Job: a pinion at the lower end of a toy's vertical drive spindle that turns a crown gear at half its speed. Datum: the floor on the spindle's axis, in mm.

The spindle is 2 mm steel, knurled, and starts at z 13.3; a 2.6 mm step at z 18.3 stops the pinion. The crown gear has 20 face teeth, module 0.5, 20 degree pressure angle, on a level axle at z 9. Its teeth reach from 5 to 5.8 from that axle, and their tips lie 2.15 from the spindle's axis.

The housing's ceiling is at z 18.5, with a 2.7 mm hole for the spindle. When the toy is lifted, the housing drops and must hang on the pinion.

Running speed is up to 440 rpm. The worst torque, with the motor stalled, is 26 N mm. Lightly greased, indoors, 200,000 a year.

Half speed against 20 teeth means 10 teeth, with a pitch radius of 2.5 mm. Stall then puts 26 / 2.5 = 10 N on the teeth. I mould it in acetal, which runs well with little grease.

Ten teeth would be badly undercut, so the profile is shifted outward by 0.3 module. That thickens the roots and leaves about 1 mm of material between root and bore.

The bore is 1.92 mm for a press fit on the knurl, with a lead-in at each end. Pressing tends to split a small pinion, so its upper 1.2 mm is a solid collar, 6.4 mm across. The collar stops against the spindle's step and lies 0.2 mm under the housing's ceiling. It is much wider than the 2.7 mm hole, so the housing hangs on it when the toy is lifted. The crown gear meets the teeth well below it, between z 14 and 14.8.

The model, in FreeCAD:

```python
"""Spindle pinion. Its lower end lies in z = 0, which is 13.3 above the floor; the collar is at the top."""

import FreeCAD as App
import Part
from FreeCAD import Vector
from math import acos, asin, cos, pi, radians, sin, tan

PRESS_D = 1.92
MODULE, PRESSURE_ANGLE, SHIFT, BACKLASH = 0.5, 20, 0.3, 0.1
PINION_TEETH = 8
SPINDLE_PINION_TEETH = 10
PINION_L = 5


def involute(angle):
    return tan(angle) - angle


def half_tooth(teeth, shift, r):
    """Half the angle that an involute tooth spans at radius r."""
    pitch, pressure = MODULE * teeth / 2, radians(PRESSURE_ANGLE)
    thick = MODULE * (pi / 2 + 2 * shift * tan(pressure)) - BACKLASH / 2
    return thick / (2 * pitch) + involute(pressure) - involute(acos(min(pitch * cos(pressure) / r, 1)))


def spur(teeth, shift):
    """The outline of an involute gear, with a tooth on +x."""
    pitch = MODULE * teeth / 2
    root, tip = pitch + MODULE * (shift - 1.25), pitch + MODULE * (shift + (1 if teeth > PINION_TEETH else 0.85))
    start = max(root, pitch * cos(radians(PRESSURE_ANGLE)))

    def flank(r, side, k):
        """Under the base circle the flanks run parallel."""
        half = half_tooth(teeth, shift, r) if r >= start else asin(start * sin(half_tooth(teeth, shift, start)) / r)
        angle = side * half + 2 * pi * k / teeth
        return Vector(r * cos(angle), r * sin(angle), 0)

    edges = []
    for k in range(teeth):
        if start > root:
            edges.append(Part.LineSegment(flank(root, -1, k), flank(start, -1, k)).toShape())
        edges.append(Part.Arc(flank(start, -1, k), flank((start + tip) / 2, -1, k), flank(tip, -1, k)).toShape())
        edges.append(Part.LineSegment(flank(tip, -1, k), flank(tip, 1, k)).toShape())
        edges.append(Part.Arc(flank(tip, 1, k), flank((start + tip) / 2, 1, k), flank(start, 1, k)).toShape())
        if start > root:
            edges.append(Part.LineSegment(flank(start, 1, k), flank(root, 1, k)).toShape())
        edges.append(Part.LineSegment(flank(root, 1, k), flank(root, -1, (k + 1) % teeth)).toShape())
    return Part.Face(Part.Wire(edges))


def bore(d, low, high):
    """A shaft's bore, with a lead-in at each end."""
    return [
        Part.makeCylinder(d / 2, high - low, Vector(0, 0, low)),
        Part.makeCone(d / 2 + 0.15, d / 2, 0.25, Vector(0, 0, low)),
        Part.makeCone(d / 2, d / 2 + 0.15, 0.25, Vector(0, 0, high - 0.25)),
    ]


def collar_d(teeth):
    return MODULE * (teeth + (2.8 if teeth > PINION_TEETH else 2.4))


teeth = SPINDLE_PINION_TEETH

gear = spur(teeth, SHIFT).extrude(Vector(0, 0, PINION_L - 1.2))
collar = Part.makeCylinder(collar_d(teeth) / 2, 1.2, Vector(0, 0, PINION_L - 1.2))  # collar, which keeps it from splitting
gear = gear.fuse(collar).removeSplitter()
for tool in bore(PRESS_D, 0, PINION_L):
    gear = gear.cut(tool)

result = gear.removeSplitter()
Part.show(result)
```
